In the oil-lubricated gearbox of a drilling machine, this part is driven by a 30-tooth gear of module 2, 16 mm wide, on a parallel shaft 76 mm away, and passes the torque to its own splined shaft (6 x 21 x 25, sizes as ISO 14, but centred on the flanks: the floors between its splines lie clear of the bore). The driving gear belongs to a cluster that is slid in and out of mesh at standstill; measured upward from the driving gear's middle plane when engaged, a spacer ends at -7 mm, a pump cam starts at +7 mm, and the cluster's 42-tooth gear starts at +8 mm. The driving shaft runs at 1,420 rpm in both directions with 14.8 N m, and about 32 N m at starting; we build 300 gearboxes a year with one such part in each.

Two gears of module 2 at 76 mm need 76 teeth together, so this one has 46. At starting it takes 32 x 46 / 30 = 49 N m, which is 49 / 0.046 = 1,070 N at the teeth. With a form factor of 0.4, the roots are bent to 1,070 / (14 x 2 x 0.4) = 96 N/mm². That is little; the case-hardened surface is there for wear, and for the knocks of shifting.

The width is 14 mm although the mate has 16. The cluster's 42-tooth gear turns right above and overlaps this one by 16 mm in plan. At 14 mm there is 1 mm of air between them; at 16 mm their sides would rub.

The tooth ends are bevelled, by 1 mm at the tips, so that the cluster finds its way into mesh. I turn the blank from 20MnCr5, broach the splines, hob the teeth, and then harden it. The splines centre on their flanks, so the bore needs no grinding.

The model, in build123d:

```python
"""Middle speed gear. z = 0 is its lower face, 7 mm below the driving gear's middle plane; z points up."""

from collections import namedtuple
from math import acos, atan2, cos, degrees, dist, pi, radians, sin, tan
from build123d import *

UP = (0, 0, 1)
CUT = Mode.SUBTRACT


def polar(r, angle):
    return r * cos(radians(angle)), r * sin(radians(angle))


def heading(a, b):
    return degrees(atan2(b[1] - a[1], b[0] - a[0]))


def shaft_between(a, from_a, b, from_b, side):
    """Where a shaft stands that keeps its centre distances to the shafts a and b."""
    span = dist(a, b)
    x, y = polar(from_a, heading(a, b) + side * degrees(acos((from_a**2 + span**2 - from_b**2) / (2 * from_a * span))))
    return a[0] + x, a[1] + y


def meshed(line, angle, teeth, mate):
    """The angle of a gear of mate teeth that lies along line from a gear standing at angle."""
    return line + 180 + 180 / mate - (angle - line) * teeth / mate


PRESSURE_ANGLE, BACKLASH, HOB_R = 20, 0.05, 0.25  # in modules: the backlash off each tooth, and the radius at the hob's tip
SHAFT_SPLINE = (21, 25, 5)
SPEED_MODULE, SPEED_PAIRS, RANGE_PAIRS = 2, ((30, 46), (42, 34), (21, 55)), ((50, 30), (20, 60))
FINAL_MODULE = 2.5
FINAL_PAIR = (20, 48)
SPEED_W, SPEED_Z, SPEED_THROW, RANGE_W, RANGE_Z, RANGE_THROW = 16, 568, 32, 18, 633.5, 36
INPUT_XY, RANGE_XY = (118, 130), (FINAL_MODULE * sum(FINAL_PAIR) / 2, 0)
LAY_XY = shaft_between(INPUT_XY, SPEED_MODULE * sum(SPEED_PAIRS[0]) / 2, RANGE_XY, SPEED_MODULE * sum(RANGE_PAIRS[0]) / 2, 1)
INPUT_ANGLE = heading(INPUT_XY, LAY_XY)
RANGE_ANGLE = heading(RANGE_XY, LAY_XY)
LayGear = namedtuple("LayGear", "teeth width z angle")
LAY_GEARS = [*(LayGear(lay, SPEED_W - 2, SPEED_Z + (k - 1) * (SPEED_W + SPEED_THROW) - SPEED_W / 2 + 1, meshed(INPUT_ANGLE, INPUT_ANGLE, mate, lay))
               for k, (mate, lay) in enumerate(SPEED_PAIRS)),
             *(LayGear(lay, RANGE_W - 2, RANGE_Z + k * (RANGE_W + RANGE_THROW) - RANGE_W / 2 + 1, meshed(RANGE_ANGLE, RANGE_ANGLE, mate, lay))
               for k, (lay, mate) in enumerate(RANGE_PAIRS))]


def outline(points, plane=Plane.XY, r=0):
    with BuildSketch(plane) as sketch:
        Polygon(*points, align=None)
        if r:
            fillet(sketch.vertices(), r)
    return sketch.sketch


def revolved(profile, mode=Mode.ADD, on=Location()):
    """A body of revolution about z from (diameter, z) corners."""
    revolve(on * outline([(d / 2, z) for d, z in profile], Plane.XZ), Axis.Z.located(on), mode=mode)


def splined_bore(size, z0, z1, turn=0):
    root, tip, width = size
    with BuildSketch(Plane.XY.offset(z0)) as sketch:
        for k in range(3):
            Rectangle(2 * tip, width, rotation=turn + 60 * k)
        Circle(tip / 2, mode=Mode.INTERSECT)
        Circle(root / 2)
    extrude(sketch.sketch, z1 - z0, mode=CUT)


def gear_face(module, count):
    """Involute teeth, 2.25 modules deep with rounded roots, the first on +x."""
    pitch, step = module * count / 2, 360 / count
    base, root, tip = pitch * cos(radians(PRESSURE_ANGLE)), pitch - 1.25 * module, pitch + module
    root_r = module * (HOB_R + 4 / count)  # the fewer the teeth, the rounder the hob leaves their roots
    foot = base if base > root + 1.1 * root_r else root

    def half(r):
        angle, nominal = acos(min(base / r, 1)), radians(PRESSURE_ANGLE)
        return degrees((pi / 2 - BACKLASH) / count + tan(nominal) - nominal - tan(angle) + angle)

    with BuildLine(mode=Mode.PRIVATE) as tooth:
        ThreePointArc(*(polar(tip, side * half(tip)) for side in (-1, 0, 1)))
        for middle, side in ((0, 1), (step, -1)):
            ThreePointArc(*(polar(r, middle + side * half(r)) for r in (foot, (2 * foot + tip) / 3, tip)))
            if foot > root:
                Line(*(polar(r, middle + side * half(foot)) for r in (root, foot)))
        ThreePointArc(*(polar(root, angle) for angle in (half(foot), step / 2, step - half(foot))))
        fillet(tooth.vertices().sort_by_distance((0, 0, 0))[:2], root_r)
    return Face(Wire([edge.rotate(Axis.Z, k * step) for k in range(count) for edge in tooth.edges()]))


def sector_outline(r, start, count):
    return [(0, 0), polar(r, start), polar(r, start + 360 / count)]


def all_round(sector, count, *middle):
    """A wheel of so many equal sectors."""
    first, *others = (sector.solid().rotate(Axis.Z, 360 * k / count) for k in range(count))
    add(first.fuse(*others, *middle, glue=True))


def sliding_teeth(module, count, z0, z1):
    """Their ends are bevelled, to slide into mesh."""
    inner, outer = module * (count - 2), module * (count + 6)
    with BuildPart() as tooth:
        extrude(Pos(0, 0, z0) * (gear_face(module, count) & outline(sector_outline(outer, -180 / count, count))), z1 - z0, dir=UP)
        revolved([(0, z0), (inner, z0), (outer, z0 + module), (outer, z1 - module), (inner, z1), (0, z1)], Mode.INTERSECT, Rot(0, 0, 180))
    all_round(tooth.part, count)


def splined_gear(module, count, width, turn, kind=sliding_teeth):
    with BuildPart() as part:
        kind(module, count, 0, width)
        splined_bore(SHAFT_SPLINE, 0, width, turn)
    return part.part


k = 0

result = splined_gear(SPEED_MODULE, LAY_GEARS[k].teeth, LAY_GEARS[k].width, -LAY_GEARS[k].angle)
```
